Ballast plates hang in stacks on both flanks of a glass lifter's steel frame, each stack on two level pegs; this is the peg. Measured out from the flank, six 20 mm plates fill the space from 40 to 160 mm, with holes 31 mm high and up to 38 mm wide. A 42 mm cap then closes the stack. It is 9 mm thick and drawn against the last plate by a countersunk M12 × 30 screw in the peg's end. The more heavily loaded peg carries 0.83 kN at rest; allow three times that, 2.5 kN, for kerbs, acting 100 mm from the flank. One person slides the plates on and off by hand, outdoors. Make 800 a year.

I turn the peg from S355 bar and weld it to the flank by its thick end. The first 40 mm is a 45 mm collar. It is wider than the plates' holes, so it stops the first plate where the stack must begin, and it gives the weld a large ring.

At the root, 2.5 kN × 100 mm on that diameter makes 28 MPa. Beyond the collar the peg is 30 mm thick, which leaves 1 mm of play in the holes' height. At the step, 2.5 kN × 60 mm makes 57 MPa.

The whole peg is 155 mm long, 5 mm short of the stack, so that the cap presses on the plates and not on the peg. For rolled plates 1 mm would be too little: each may be 0.6 mm thin, and six then fall 3.6 mm short, so the cap would land on the peg and leave them 2.6 mm loose. With 5 mm, such a stack still stands 1.4 mm proud of the peg. The M12 thread is 26 mm deep and the screw enters it by 16, and still by 10 if all six plates are 1 mm too thick. A 1 mm chamfer at the tip helps each plate on.

CAD program (CadQuery, mm):

```python
"""Weight peg, drawn upright: z = 0 is the flank, and z runs out from it."""

from math import radians, tan
import cadquery as cq

PITCH = {3: 0.5, 4: 0.7, 5: 0.8, 6: 1, 8: 1.25, 10: 1.5, 12: 1.75, 13.16: 1.337, 16: 1.5, 20: 2.5, 22: 1.5, 24: 2, 25: 1.5}
COARSE = PITCH | {16: 2}
COLUMN_W = 100
WEIGHT_X = 90
WEIGHT_T = 20
WEIGHTS = 6
PEG_D = 30


def spin(*corners, z=0):
    """Revolves corners (radius, z) about the z axis, from a height z."""
    return cq.Workplane("XZ", origin=(0, 0, z)).polyline(corners).close().revolve(360, (0, 0), (0, 1))


def tapped(d, depth, z):
    """A blind thread into the face at a height z, with its core hole and the drill's point."""
    core, floor = round(d - COARSE[d], 1) / 2, depth + 3 * COARSE[d]
    return spin((0, 0), (d / 2, 0), (d / 2, -depth), (core, -depth), (core, -floor), (0, -floor - core / tan(radians(59))), z=z)


def shaft(*steps, lead=0.8):
    """Turns steps (diameter, up to z), with a lead-in at both ends."""
    wall, z = [], 0
    for d, to in steps:
        wall, z = wall + [(d / 2, z), (d / 2, to)], to
    r0, r1 = wall[0][0], wall[-1][0]
    return spin((0, 0), (r0 - lead, 0), (r0, lead), *wall[1:-1], (r1, z - lead), (r1 - lead, z), (0, z))


collar = WEIGHT_X - COLUMN_W / 2
length = collar + WEIGHTS * WEIGHT_T - 5  # six rolled plates may fall 3.6 short, and the cap must still press on them
peg = shaft((45, collar), (PEG_D, length), lead=1).cut(tapped(12, 26, length))

result = peg
```
